Where a blast wheel's hub passes through the housing floor, a fixed collar must keep 1.5 mm shot out of the bearings below and centre the bearing housing in the floor. Heights are from the floor's underside. The floor is 12 mm thick with a 110 mm bore. The bearing housing bolts up against it, with a recess 116 mm across and 4 mm deep, open in the middle to 100 mm. The hub, 90 mm across, turns inside at 5,200 rpm. Above, the wheel has a groove from 90 to 116 mm diameter, whose roof is 21 mm up. No running gap may be under 3 mm, two grains. About 0.02 m³/s of air is drawn up past the hub to blow shot back. One per machine, 60 a year.

Shot scours this ring constantly, so it is a separate, replaceable piece: 42CrMo4, turned from a sawn disc and hardened to 52 HRC.

A foot 115.7 mm across and 4.05 mm thick drops into the recess, and the floor clamps it there without screws. A foot 4 mm thick would only be flush with the recess, and nothing would grip it; this one stands 0.05 mm proud. Above it the ring is 109.2 mm across and fits the floor's bore with 0.4 mm all round. Together these two fits centre the housing.

The top stands 17.9 mm up. That is 5.9 mm above the floor, so shot lying there must climb to get in, and 3.05 mm below the groove's roof. The 96.4 mm bore leaves 3.2 mm round the hub; outside, the groove clears by 3.4 mm. The inner gap has an area of 937 mm², so the air rises at 21 m/s. The wall is 6.4 mm thick, and a 0.5 mm radius eases the corner above the foot for hardening.

The proud foot holds the housing, and the wheel with it, 0.05 mm lower, so a top 18 mm up would leave only 2.95 mm under the groove's roof; one 17.9 mm up keeps 3.05 mm there. The wheel's underside, drawn 3 mm above the floor, comes down as well, so the wheel's designer is asked to take 0.1 mm off it outside the groove, which leaves 3.05 mm. So does the impeller on the wheel, drawn 3 mm above the floor of its fixed cage; its designer is asked to take 0.1 mm off its underside, round its base, which leaves 3.05 mm there too. The 0.5 mm radius is wider than the 0.4 mm gap beside it, so on a square edge of the floor's bore the foot could ride up and hold the housing askew; the floor's designer is asked for a 0.6 mm chamfer on that edge, on the underside. And the foot has 0.15 mm of play all round in the recess, so with a 96 mm bore the gap round the hub could shrink to 2.85 mm on one side, 0.15 mm too little. The bore of 96.4 mm keeps at least 3.05 mm there.

The part in CadQuery (millimetres):

```python
"""Wear collar. Its axis is z, and the floor's underside lies at z = -100."""

import cadquery as cq

PLATE = 10
HEAVY = 12
FLOOR_W = -100
ROOF_W = -10
ROOM_W = (FLOOR_W + HEAVY, ROOF_W - PLATE)
FLOOR_BORE = 110
HUB_FLANGE = (90, 12)
RUNNING_GAP = 3
WEAR_COLLAR_TOP = ROOM_W[0] + 5.9
WEAR_COLLAR_FOOT = (116, 4)  # its recess
FOOT_PROUD = 0.05  # so that the floor clamps the foot
FOOT_PLAY = 0.4  # added to the bore, since the foot can lie 0.15 off centre in its recess
WEAR_COLLAR_W, WEAR_COLLAR_D, WEAR_COLLAR_BORE = FLOOR_W - WEAR_COLLAR_FOOT[1] - FOOT_PROUD, FLOOR_BORE - 0.8, HUB_FLANGE[0] + 2 * RUNNING_GAP + FOOT_PLAY
WEAR_COLLAR_SECTION = [(WEAR_COLLAR_BORE, WEAR_COLLAR_W), (WEAR_COLLAR_FOOT[0] - 0.3, WEAR_COLLAR_W), (WEAR_COLLAR_FOOT[0] - 0.3, FLOOR_W), (WEAR_COLLAR_D, FLOOR_W),
                       (WEAR_COLLAR_D, WEAR_COLLAR_TOP), (WEAR_COLLAR_BORE, WEAR_COLLAR_TOP)]
LEAD_IN = 0.6  # on every outside corner of a turned piece


def corner(edge, diameter, level):
    """Whether a round edge has that diameter and lies at that level."""
    return abs(2 * edge.radius() - diameter) + abs(edge.Center().z - level) < 1e-3


result = (
    cq.Workplane("XZ")
    .polyline([(d / 2, z) for d, z in WEAR_COLLAR_SECTION])
    .close()
    .revolve(360, (0, 0, 0), (0, 1, 0))
    .edges("%CIRCLE")
    .filter(lambda e: not corner(e, WEAR_COLLAR_D, FLOOR_W))
    .chamfer(LEAD_IN)
    .edges("%CIRCLE")
    .filter(lambda e: corner(e, WEAR_COLLAR_D, FLOOR_W))
    .fillet(0.5)
)
```
